We need a tyre for the drive wheels of a 3.7 kg household robot: two per robot, 600,000 a year.

Measure from the wheel's axis and the hub's mid-plane. The hub is 18 mm wide and 62.2 mm in diameter at the middle, tapering 1 degree toward both faces. Round its middle runs a rib of 64.2 mm diameter, 3 mm wide. Six keys, 60 degrees apart, cross the hub; they are 2.4 mm wide and reach a radius of 31.9 mm.

The axle runs about 35 mm above the floor, and the wheel well has a radius of 36.5 mm. Each wheel carries 12 N and drives with up to 0.7 N m. It must grip smooth tiles, rugs and the edges of door sills, and must not creep or walk off sideways. Floors may be damp.

Grip on tile and sill edges calls for a soft, tough rubber, so the tyre is pressed from natural rubber. It is elastic enough to be peeled off the mould's core in spite of the groove inside.

It is moulded 70 mm in diameter and 18 wide. The bore is 60.8 mm, 1.4 under the hub, and this stretch of about 2% holds it on. Fitted, it grows to about 71 mm, still inside the well. A groove 3 mm wide takes the hub's rib and stops it walking sideways. Six keyways take the torque: 0.7 N m at 31 mm radius is 23 N, or about 4 N a key.

The tread has two rows of 18 blocks, cut by grooves 1.8 mm deep. The rows are staggered by half a pitch, so one row always has a block where the other has a groove, and a sill's edge finds something to catch.

The model, in FreeCAD:

```python
"""Tyre. The wheel's axis is the z axis; the hub's mid-plane lies at z = -10."""

import FreeCAD as App
import Part
from FreeCAD import Vector

WHEEL_D = 70
WHEEL_W = 18
WHEEL_X = 117
HUB_D = 62
TREAD_BLOCKS = 18
HUB_RIB, TYRE_STRETCH = (64.2, 3), 1.4  # the rib's diameter and width; the tyre is 2% under size
ARM_X = 127

ORIGIN, AXIS = Vector(0, 0, 0), Vector(0, 0, 1)


def disc(d, z0, z1):
    return Part.makeCylinder(d / 2, z1 - z0, Vector(0, 0, z0))


def poly(*points, z=0):
    corners = [Vector(x, y, z) for x, y in points]
    return Part.Face(Part.makePolygon(corners + corners[:1]))


def tyre_keys(z0, z1, play=0):
    key = Part.makeBox(2.4 + play, 2 * (1.2 + play), z1 - z0, Vector(HUB_D / 2 - 1.5, -1.2 - play, z0))
    return [key.rotated(ORIGIN, AXIS, a) for a in range(0, 360, 60)]


inner, middle, outer = (WHEEL_X + k * WHEEL_W / 2 - ARM_X for k in (-1, 0, 1))
pitch = 360 / TREAD_BLOCKS

tyre = disc(WHEEL_D, inner, outer).cut(disc(HUB_D + 0.2 - TYRE_STRETCH, inner, outer))
tyre = tyre.cut(tyre_keys(inner, outer, 0.02))
tyre = tyre.cut(disc(HUB_RIB[0] - TYRE_STRETCH, middle - HUB_RIB[1] / 2, middle + HUB_RIB[1] / 2))

for start, z0, z1 in ((0, inner, middle), (pitch / 2, middle, outer)):
    groove = poly(
        (WHEEL_D / 2 - 1.8, -1.8), (WHEEL_D / 2 + 1, -3), (WHEEL_D / 2 + 1, 3), (WHEEL_D / 2 - 1.8, 1.8), z=z0
    ).extrude(Vector(0, 0, z1 - z0))
    tyre = tyre.cut([groove.rotated(ORIGIN, AXIS, start + k * pitch) for k in range(TREAD_BLOCKS)])

result = tyre.removeSplitter()
Part.show(result)
```
